This frame joins a carrier's lifting links to its turntable. X forward, Y left from the turntable axis; Z from the floor, lift raised.
- Slewing ring on top, Z 314: bore 300, race 350; on 322, eight M8 from 22.5° and two 5 mm dowels at ±90°.
- Lugs 50 x 40 under Z 280 at (−146, ±195), (185, ±114): four M6 on 34 x 27, two 5 mm dowels 34 apart.
- Guide rods, 20 mm, below (134, −248), (−134, 248); M8 from above; 85 N m each.
- Gearbox under Z 301 at (165.3, −190.2): pilot 40, four M5 on 56 from 45°. Guard: two M5, 55 from there, at 51° and −149°.
- Camera under Z 301, central: 32 window, M4 at Y ±31.
- Switch, face Y −215: M4 at X −155, −141, Z 298.
- Load 6.4 kN. Stay above Z 250; above 260 beyond Y ±220, and within 26 of X 116 from Y −37 to −22; above 275 within 16 of Y ±147, and over the rods' guides, which are 34 wide out to Y ±265 and 74 wide from Y ±222 to ±250.
- 300 yearly.

So many seats at different heights suit a casting. I sand-cast it in A356 and mill it from both sides, and drill the switch's two M4 holes from the right in a third set-up; 300 a year pays for a pattern but not for a die.

A 10 mm deck carries the ring. A skirt and ribs, also 10 mm, stiffen its edge, all with 2° of draft. Two keels at Y ±125 run fore and aft, 12 mm thick at the root, and reach down to Z 256. If they and the strips of deck above them alone carried 6.4 kN at mid-span between the lug rows, 331 mm apart, they would see about 48 MPa.

Each ring bolt has a pad that runs into the nearest rib. The guide sockets are 25 mm deep: 85 N m then presses the walls with 6 x 85,000 / (20 x 25²) = 41 MPa. Of the ring's two dowel holes, the one near the gearbox is round and sets the gear mesh; the far one is a 6.5 mm slot, which takes up scatter. The frame's holes for the lugs' dowels are all round, as each lug has a slot of its own.

CAD program (CadQuery, mm):

```python
"""Lift frame."""

from math import copysign, cos, radians, sin, tan
import cadquery as cq


def polar(r, angle, about=(0, 0)):
    return (about[0] + r * cos(radians(angle)), about[1] + r * sin(radians(angle)))


def circle_of(d, count, start=0, about=(0, 0)):
    return [polar(d / 2, start + 360 * k / count, about) for k in range(count)]


def corners_of(dx, dy, about=(0, 0)):
    return [(about[0] + i * dx / 2, about[1] + j * dy / 2) for i in (-1, 1) for j in (-1, 1)]


def shifted(points, by):
    return [(x + by[0], y + by[1]) for x, y in points]


SIDES = (-1, 1)  # right, left
PITCH = {3: 0.5, 4: 0.7, 5: 0.8, 6: 1, 8: 1.25, 10: 1.5, 12: 1}  # M12 is a fine thread, not used here
CLEAR = {3: 3.4, 4: 4.5, 5: 5.5, 6: 6.6, 8: 9, 10: 11}
COUNTERBORE = {5: 10, 6: 11, 8: 15}
LEAD_IN = 0.5
BAR_Y = 147
BAR_W = 16
FRAME_Z, FRAME_TOP, FRAME_DECK, FRAME_RIB = 280, 314, 10, 10
FRAME_PLAN = [(-200, -140), (-178, -217), (92, -217), (116, -266), (200, -266), (236, -205), (236, 217), (-92, 217), (-114, 266), (-156, 266), (-178, 217),
              (-200, 140)]
FRAME_NOTCH_Y = BAR_Y + BAR_W  # the frame's deep skirt comes down outside the right cable bar and its wires
LUG_X = 50
LUG_Y = 40
LUG_SCREWS, LUG_DOWELS = corners_of(34, 27), [(-17, 0), (17, 0)]
DOWEL_D, DOWEL_L = 5, 12  # ISO 2338
DOWEL_SLOT = 6.5  # the ring's second dowel stands in a slot this long, which points at the first
STATIONS = {"rear": (-146, 195), "front": (185, 114)}  # x of the frame's pins, y of the links
GUIDES = [(134, -248), (-134, 248)]
GUIDE_D = 20
GUIDE_SOCKET = 25
MODULE = 3
RING_TEETH = 140
PINION_TEETH = 28
PINION_ANGLE = -49
PINION_AT = polar(MODULE * (RING_TEETH + PINION_TEETH) / 2, PINION_ANGLE)
INNER_BOLTS = circle_of(322, 8, 22.5)
RING_DOWELS = circle_of(322, 2, -90)
TURN_PILOT = 40
TURN_SCREWS = circle_of(56, 4, 45)
TURN_SEAT_Z = 301
GUARD_SCREWS = [polar(55, PINION_ANGLE + s * 100, PINION_AT) for s in SIDES]
ZERO_SWITCH_X, ZERO_SCREWS = -148, [(-7, 298), (7, 298)]
CAMERA_SCREWS = [(0, -31), (0, 31)]


def span(width, middle=0):
    return (middle - width / 2, middle + width / 2)


def holes(d, z, at):
    """Cylinders over the span z."""
    return cq.Workplane("XY", origin=(0, 0, z[0])).pushPoints(at).circle(d / 2).extrude(z[1] - z[0])


def seat(d, depth):
    """A fitted bore that rises from z = 0, with a lead-in at its mouth."""
    r = d / 2
    return (
        cq.Workplane("XZ")
        .polyline([(0, 0), (r + LEAD_IN, 0), (r, LEAD_IN), (r, depth), (0, depth)])
        .close()
        .revolve(360, (0, 0), (0, 1))
    )


def outline(points, z, r):
    """A polygon with rounded corners, at height z."""
    polygon = cq.Wire.makePolygon([cq.Vector(x, y, z) for x, y in points], close=True)
    face = cq.Face.makeFromWires(polygon)
    return face.fillet2D(r, face.Vertices()).outerWire()


def drafted(wire, depth, taper):
    """A body that runs down from a wire and narrows by the taper."""
    end = wire.offset2D(-depth * tan(radians(taper)), "intersection")[0]
    end = end.translate(cq.Vector(0, 0, -depth))
    return cq.Workplane(obj=cq.Solid.makeLoft([wire, end], True))


def prism(points, z, r, taper):
    """A rounded polygon, drawn down from z[0] to z[1]."""
    return drafted(outline(points, z[0], r), z[0] - z[1], taper)


def rectangle(x, y):
    return [(x[0], y[0]), (x[1], y[0]), (x[1], y[1]), (x[0], y[1])]


UPPER_LUGS = [(x, s * y) for x, y in STATIONS.values() for s in SIDES]
FRAME_UNDER = FRAME_TOP - FRAME_DECK
FRAME_DRAFT, KEEL_Y, BOLT_PAD_Z = 2, 125, 287
CAMERA_SEAT_Z = FRAME_UNDER - 3
GUIDE_WEB = [(100, -228), (168, -228), (154, -261), (117, -261)]  # ties a guide rod's boss to the skirt
LUG_WEB = [(-165, 176), (-186, 176), (-177, 211), (-165, 211)]  # and a rear lug's pad


def frame_casting():
    """The lift frame without its holes."""
    under = FRAME_UNDER + 1
    part = prism(FRAME_PLAN, (FRAME_TOP, 254), 12, FRAME_DRAFT)
    # The skirt is deeper round the turntable drive and across the front.
    part = part.cut(
        prism([(-300, -300), (156, -300), (156, -230), (205, -215), (205, -FRAME_NOTCH_Y), (300, -FRAME_NOTCH_Y), (300, -88), (205, -88), (205, 88),
               (300, 88), (300, 300), (-300, 300)],
              (FRAME_Z + 1, 250), 3, -FRAME_DRAFT)
    )
    part = part.cut(cq.Workplane("XY").box(200, 180, 17, centered=False).translate((100, -300, 250)))
    room = outline(FRAME_PLAN, FRAME_UNDER, 18).offset2D(-FRAME_RIB)[0]
    part = part.cut(drafted(room, 60, -FRAME_DRAFT))
    for x, y in INNER_BOLTS:  # a pad under each bolt of the slewing ring runs into the nearest rib
        if abs(y) > KEEL_Y:
            along, across = span(24, x), (y + copysign(12, y), copysign(KEEL_Y, y))
        else:
            along, across = (x - 12, x + (12 if x < 0 else 39)), span(24, y)
        part = part.union(prism(rectangle(along, across), (under, BOLT_PAD_Z), 5, FRAME_DRAFT))
    for side in SIDES:
        part = part.union(prism(rectangle((-110, 140), span(FRAME_RIB + 2, side * KEEL_Y)), (under, 256), 4, FRAME_DRAFT))  # keels
        part = part.union(prism([(side * x, side * y) for x, y in GUIDE_WEB], (under, FRAME_Z + 2), 3, FRAME_DRAFT))
        part = part.union(prism([(x, side * y) for x, y in LUG_WEB], (under, FRAME_Z + 2), 3, FRAME_DRAFT))
    for (x, _), right in zip(STATIONS.values(), (-210, -130)):
        part = part.union(prism(rectangle(span(FRAME_RIB, x), (right, 213)), (under, 284), 3, FRAME_DRAFT))  # cross ribs
    for x, y in UPPER_LUGS:
        part = part.union(prism(rectangle(span(LUG_X + 4, x), span(LUG_Y + 1, y)), (under, FRAME_Z), 4, FRAME_DRAFT))
    for x, y in GUIDES:
        part = part.union(prism(rectangle(span(32, x), span(32, y)), (under, FRAME_Z), 12, FRAME_DRAFT))
    part = part.union(prism(rectangle(span(66, PINION_AT[0]), span(66, PINION_AT[1])), (under, TURN_SEAT_Z), 6, FRAME_DRAFT))
    part = part.union(prism(rectangle(span(54), span(80)), (under, CAMERA_SEAT_Z), 6, FRAME_DRAFT))
    return part.edges().filter(lambda e: abs(e.Center().z - FRAME_UNDER) < 0.05).fillet(2)


FRAME_LUG_SCREWS = [(x + u, y - v) for x, y in UPPER_LUGS for u, v in LUG_SCREWS]
FRAME_LUG_DOWELS = [p for lug in UPPER_LUGS for p in shifted(LUG_DOWELS, lug)]
ZERO_SEAT_Y = -215
CAMERA_WINDOW = 32
SUNK = {5: 5.5, 6: 6.5, 8: 9}  # depth of counterbores
COUNTERSINK = 18  # for ISO 10642 M8

FRAME_H = FRAME_TOP - FRAME_Z

part = (
    frame_casting()
    .faces(">Z")
    .workplane(origin=(0, 0, FRAME_TOP))
    .pushPoints(FRAME_LUG_SCREWS)
    .cboreHole(CLEAR[6], COUNTERBORE[6], SUNK[6], FRAME_H)
    # A round hole places the ring, and a slot clocks it.
    .pushPoints(RING_DOWELS[:1])
    .hole(DOWEL_D, FRAME_H)
    .pushPoints(RING_DOWELS[1:])
    .slot2D(DOWEL_SLOT, DOWEL_D, 90)
    .cutBlind(-FRAME_H)
    .pushPoints(GUIDES)
    .cskHole(CLEAR[8], COUNTERSINK, 90)
    .pushPoints(shifted(TURN_SCREWS, PINION_AT))
    .cboreHole(CLEAR[5], COUNTERBORE[5], SUNK[5], FRAME_TOP - TURN_SEAT_Z)
    .pushPoints(INNER_BOLTS)
    .hole(8, 19)
    .pushPoints(INNER_BOLTS)
    .hole(8 - PITCH[8], FRAME_H)
    .pushPoints([(0, 0)])
    .hole(CAMERA_WINDOW, FRAME_TOP - CAMERA_SEAT_Z)
    .pushPoints(CAMERA_SCREWS)
    .hole(4, FRAME_TOP - CAMERA_SEAT_Z)
    .pushPoints(GUARD_SCREWS)
    .hole(5, FRAME_DECK)
)

part = part.cut(holes(DOWEL_D, (FRAME_Z, FRAME_Z + DOWEL_L), FRAME_LUG_DOWELS))
for x, y in GUIDES:
    part = part.cut(seat(GUIDE_D, GUIDE_SOCKET).translate((x, y, FRAME_Z)))
part = part.cut(seat(TURN_PILOT, FRAME_TOP - TURN_SEAT_Z).translate((*PINION_AT, TURN_SEAT_Z)))

zero_seat = (
    cq.Workplane("XY")
    .box(44, 25, FRAME_H + 5, centered=(True, False, False))
    .edges("|Z")
    .fillet(8.5)
    .translate((ZERO_SWITCH_X, ZERO_SEAT_Y - 25, FRAME_Z - 5))
)
part = part.cut(zero_seat)

# Tapped holes, drilled three pitches deeper.
for d, depth in ((4, 10), (4 - PITCH[4], 10 + 3 * PITCH[4])):
    part = part.cut(
        cq.Workplane("XZ", origin=(0, ZERO_SEAT_Y, 0))
        .pushPoints(shifted(ZERO_SCREWS, (ZERO_SWITCH_X, 0)))
        .circle(d / 2)
        .extrude(-depth)
    )

result = part
```
